This is the outermost face of a pallet shuttle's rear end: it clamps a 5 mm acrylic window, 650 mm wide and 6 to 115 mm above the rails, against the end wall, whose 5.5 mm holes lie at ±305 mm from the centreline, 25 and 105 high. It must leave in view light slots out to ±256 between heights 29 and 65, a sensor eye of 16 mm at height 26, a 78 x 46 stop-button recess centred at height 70 and a 16 mm socket 240 mm out at height 85; it also hides the edge of the deck, which is 508 wide with its top at 122 and has to be lifted there by a finger. Beside the window, corner covers begin at ±340 below height 30 and slope out to ±388 at 112, and their edges must be hidden too, on 300 shuttles a year.

The panel is a flat frame that presses on the window's rim. It carries no load beyond that, so 2 mm 5052-H32 is enough, laser-cut and powder-coated. Its face has no screw holes: studs welded to its back pass through the window and the end wall.

The opening is a trapezium, 520 wide at height 13 and 614 at height 94. That clears the lowest sensor eye and passes 1 mm over the stop-button recess, and it leaves metal outside and above it for the four studs.

The outer edges slope from ±346 at height 12 to ±403 at 109, measured to the sharp corners. With the corners rounded they run at least 13 mm outside the corner covers' edges at the foot, about 17 mm higher up and 5 mm just below height 112, where they step in to ±393, and hide them.

The top reaches 122, level with the deck. A notch 60 wide and 19 deep in the middle lets a finger in under the deck.

The part in CadQuery (millimetres):

```python
"""Rear panel."""

import cadquery as cq

DECK_Z = 122
PANEL_T = 2
PANEL_Z = 112
POINT_R = 10
END_POINT_Y, END_HEEL_Y, END_HEEL_Z = 405, 346, 12
WINDOW_Y = (260, 307)
WINDOW_Z = (13, 94)
FINGER_W = 60
FINGER_Z = 103
FLOOR_Z = 6
FLOOR_T = 5
WALL_T = 12
WALL_Y = 408
POD_Y = WALL_Y + WALL_T


def both_hands(corners):
    return corners + [(-u, v) for u, v in reversed(corners)]


def uprights(body, test):
    """The upright edges whose distance from the middle passes the test."""
    return body.edges("|Z").filter(lambda e: test(round(abs(e.Center().x), 3)))


low = FLOOR_Z - FLOOR_T
point_y = END_POINT_Y - 2

panel = (
    cq.Workplane("XY")
    .polyline(both_hands([
        (POD_Y, low),
        (POD_Y, END_HEEL_Z),
        (END_HEEL_Y, END_HEEL_Z),
        (point_y, PANEL_Z - 3),
        (END_POINT_Y - 12, PANEL_Z - 3),
        (END_POINT_Y - 12, PANEL_Z),
        (WALL_Y, PANEL_Z),
        (WALL_Y, DECK_Z),
    ]))
    .close()
    .extrude(PANEL_T)
)
panel = uprights(panel, lambda y: y not in (END_HEEL_Y, point_y)).fillet(1)
panel = uprights(panel, lambda y: y == END_HEEL_Y).fillet(POINT_R)
panel = uprights(panel, lambda y: y == point_y).fillet(5)

window = (
    cq.Workplane("XY")
    .polyline(both_hands(list(zip(WINDOW_Y, WINDOW_Z))))
    .close()
    .extrude(PANEL_T)
    .edges("|Z")
    .fillet(8)
)

finger_notch = (
    cq.Workplane("XY")
    .center(0, DECK_Z)
    .rect(FINGER_W, 2 * (DECK_Z - FINGER_Z))
    .extrude(PANEL_T)
    .edges("|Z")
    .fillet(5)
)

result = panel.cut(window).cut(finger_notch)
```
